Small radars and radio antennas are mounted on the 20 mm cross tubes of a drone's landing gear. Each unit has a flat back that lies against the tube, with M4 threads 9 mm deep, 21 mm to either side of the tube's axis. An antenna has one such pair and its back is 14 mm wide along the tube; a radar has two pairs, 40 mm apart, and is 30 mm thick. The strap passes round the far side of the tube and must keep a unit of up to 95 g from turning or sliding in vibration and in landings at twice its weight. It is exposed to spray chemicals and sunlight. Six go on every drone, or 12,000 a year.

At 12,000 a year this should be one small moulding that drops from a simple two-part tool. Glass-filled nylon keeps its clamping force better than an unfilled plastic.

The strap is a 3 mm arch over the tube with an ear on each side. The ears are 4 mm thick and stop 0.5 mm short of the unit's back. Until the ears bottom on the unit, all the screws' pull presses the tube against it. They do bottom if the screws are tightened hard: the pull acts about 9 mm outside the arch's 3 mm legs, which bend until the ears' tips touch the unit, at roughly 50 to 130 N a screw. The screws have a nylon patch against loosening and are tightened only until the tips touch, as more would mostly strain the ears.

A landing load of 0.095 kg × 2 g is only 2 N. On a radar it acts about 25 mm from the tube's axis, which makes 50 N mm. Two screws at 50 N press the tube with 100 N, and at a friction of 0.2 that holds 20 N along the tube and 200 N mm round it, so friction holds it.

The strap is 14 mm wide, the same as the antenna's back, and 54 mm long, which leaves nearly 4 mm beyond each 4.5 mm screw hole. Below the tube's middle the arch's inner sides run straight and open slightly, so the strap slips over the tube and leaves its mould without a slide.

CAD program (OpenSCAD, mm):

```openscad
// Brace strap.

$fn = 96;

BRACE_D = 20;
STRAP_W = 14;
STRAP_SPAN = 21;
STRAP_EAR = 4;

// A round boss or pin that is d across at z0 and narrows by its draft toward z1.
module post(d, z0, z1, draft = 0) {
    high = z1 - z0;
    translate([0, 0, z0])
        cylinder(h = high, r1 = d / 2, r2 = d / 2 - high * tan(draft));
}

module strap_room(d) {
    translate([0, d / 2])
        circle(d = d);
    polygon([[-d / 2 - 1.1, -4], [d / 2 + 1.1, -4], [d / 2, d / 2], [-d / 2, d / 2]]);
}

module strap_profile(d) {
    r = d / 2;
    difference() {
        union() {
            translate([0, r])
                circle(r + 3);
            polygon([[-r - 3.8, 0.5], [r + 3.8, 0.5], [r + 3, r], [-r - 3, r]]);
            translate([-STRAP_SPAN - 7, 0.5])
                square([2 * STRAP_SPAN + 14, STRAP_EAR]);
        }
        strap_room(d);
    }
}

// A block with rounded corners whose sides all lean in by taper.
module tapered_block(length, width, corner, high, taper) {
    hull()
        for (x = [-1, 1], y = [-1, 1])
            translate([x * (length / 2 - corner), y * (width / 2 - corner), 0])
                cylinder(h = high, r1 = corner, r2 = corner - high * tan(taper));
}

d = BRACE_D;

difference() {
    intersection() {
        rotate([90, 0, 0])
            linear_extrude(height = 2 * STRAP_W, center = true)
                strap_profile(d);
        translate([0, 0, 0.5])
            tapered_block(2 * STRAP_SPAN + 12, STRAP_W, 4, d + 4, 1);
    }
    for (x = [-STRAP_SPAN, STRAP_SPAN])
        translate([x, 0, 0])
            post(4.5, 0, 6, -1);
}
```
